Design the down stop for a motorcycle centre stand. It hangs from the bracket's cross plate, whose underside is 15 mm below the pivot axis and runs from 71 to 21 mm ahead of it.

Fully down, the stand's flat web must land on the stop. The web's front face leans 20° from vertical, lower end forward, and lies 11 mm ahead of the pivot, measured square to the face. It is 55 mm wide and ends 43 mm from the pivot, measured down the face.

The parked bike turns the web against the stop with 222 Nm. When loaded feet slip, that becomes 565 Nm. We build 2,000 a year, for outdoor use.

The further down the web the stop bears, the lower the force. I put the contact 38.5 mm from the pivot, 4 mm short of the web's end: 5.8 kN parked, 14.7 kN slipping.

The lug is 8 mm flat bar, 50 mm wide, slanting at 45°. The force then runs only 25° off its length and mostly compresses it. Its line still passes 7 mm from the middle of the root: 14.7 kN × 7 mm / 533 mm³ gives 194 MPa, plus 33 MPa of compression. S235 would be at its limit, so it is S355.

Both ends are sawn at 45°; the upper one lies flat on the cross plate for welding. The sharp tip is milled back 1.5 mm to a land parallel to the web, about 1.2 mm wide. Parked, it bears about 93 MPa. The lug is powder coated with the bracket.

CAD program (CadQuery, mm):

```python
"""Stop lug. Flat bar along x, mitred at both ends; the origin is the tip as sawn."""

from math import cos, radians, sin, tan
import cadquery as cq

LEAN = 20  # legs past vertical, on the down stop
STOP_THICK, STOP_SLOPE, STOP_DROP = 8, 45, 18
STOP_WIDTH, STOP_BLUNT = 50, 1.5  # the tip is milled back to a land
STOP_LENGTH = STOP_DROP / sin(radians(STOP_SLOPE))
STOP_SHIFT = STOP_THICK / tan(radians(STOP_SLOPE))

# the land's two edges, as distances from the sawn tip along the top and the mitre
land_top = STOP_BLUNT / cos(radians(STOP_SLOPE - LEAN))
land_mitre = STOP_BLUNT / cos(radians(LEAN))

lug = (
    cq.Workplane("XZ")
    .polyline(
        [
            (-land_top, 0),
            (-STOP_LENGTH, 0),
            (-STOP_LENGTH - STOP_SHIFT, -STOP_THICK),
            (-STOP_SHIFT, -STOP_THICK),
            (-land_mitre * cos(radians(STOP_SLOPE)), -land_mitre * sin(radians(STOP_SLOPE))),
        ]
    )
    .close()
    .extrude(STOP_WIDTH / 2, both=True)
)

result = lug
```
